Carries the large belt pulley of a garden tiller on the gearbox input shaft. Datum: the belt's middle plane.

- Shaft: 14.96 mm, ending 24 mm outboard of the datum, with a 6 mm cross hole 16 mm outboard. The pulley must come off for service.
- Pulley: two 1.5 mm steel pressings back to back on the datum, each with a 26.2 mm hole, to be joined permanently to the hub.
- Inboard, a fixed shield has its outer face 19 mm from the datum.
- Torque 41 Nm at about 1,040 rpm; belt pull about 650 N.
- Dust and some damp under a cover.
- 6,000 a year.

The pressings are too thin to sit on a shaft by themselves, so the hub gives them length: 40 mm in all, from 16 mm inboard to the shaft's end. It stays 3 mm clear of the shield.

The inboard part is 32 mm across, the rest 26 mm. The pressings slide over the 26 mm part up to the shoulder, which places them on the belt's plane and backs the weld. S235 is chosen because it welds well.

A 6 mm cross hole, 32 mm from the inboard end, takes a spring pin through hub and shaft. The torque loads the pin with 41 / 0.015 = 2.7 kN on each side. The wall there is 5.5 mm, so the pressure in the hole is 2,700 / (6 × 5.5) = 82 MPa. Driving the pin out frees the pulley.

Outside and 15 mm bore are finished in one holding on the lathe, so the pulley runs true. The cross hole is drilled afterwards.

CAD program (OpenSCAD, mm):

```openscad
// Pulley hub. z runs outboard from the inboard end, and the belt's middle plane is at z = 16.
//
// The Y values are places across the tiller, measured from its middle, with outboard negative.

$fn = 96;

JOURNAL_D = 15;
BELT_Y = -94;
PULLEY_T = 1.5;
PULLEY_PIN_Y = -110;
PULLEY_HUB_Y = -78;

FLANGE_D = 32;
FLANGE_H = PULLEY_HUB_Y - BELT_Y - PULLEY_T;
SPIGOT_D = 26;
SPIGOT_H = BELT_Y + PULLEY_T - PULLEY_PIN_Y + 8;
PIN_D = 6;
CHAMFER = 0.5;

module body() {
    height = FLANGE_H + SPIGOT_H;

    rotate_extrude()
        polygon([
            [JOURNAL_D / 2, 0],
            [FLANGE_D / 2 - CHAMFER, 0],
            [FLANGE_D / 2, CHAMFER],
            [FLANGE_D / 2, FLANGE_H],
            [SPIGOT_D / 2, FLANGE_H],
            [SPIGOT_D / 2, height - CHAMFER],
            [SPIGOT_D / 2 - CHAMFER, height],
            [JOURNAL_D / 2, height],
        ]);
}

module pin_hole() {
    translate([0, 0, PULLEY_HUB_Y - PULLEY_PIN_Y])
        rotate([0, 90, 0])
            cylinder(d = PIN_D, h = 28, center = true);
}

difference() {
    body();
    pin_hole();
}
```
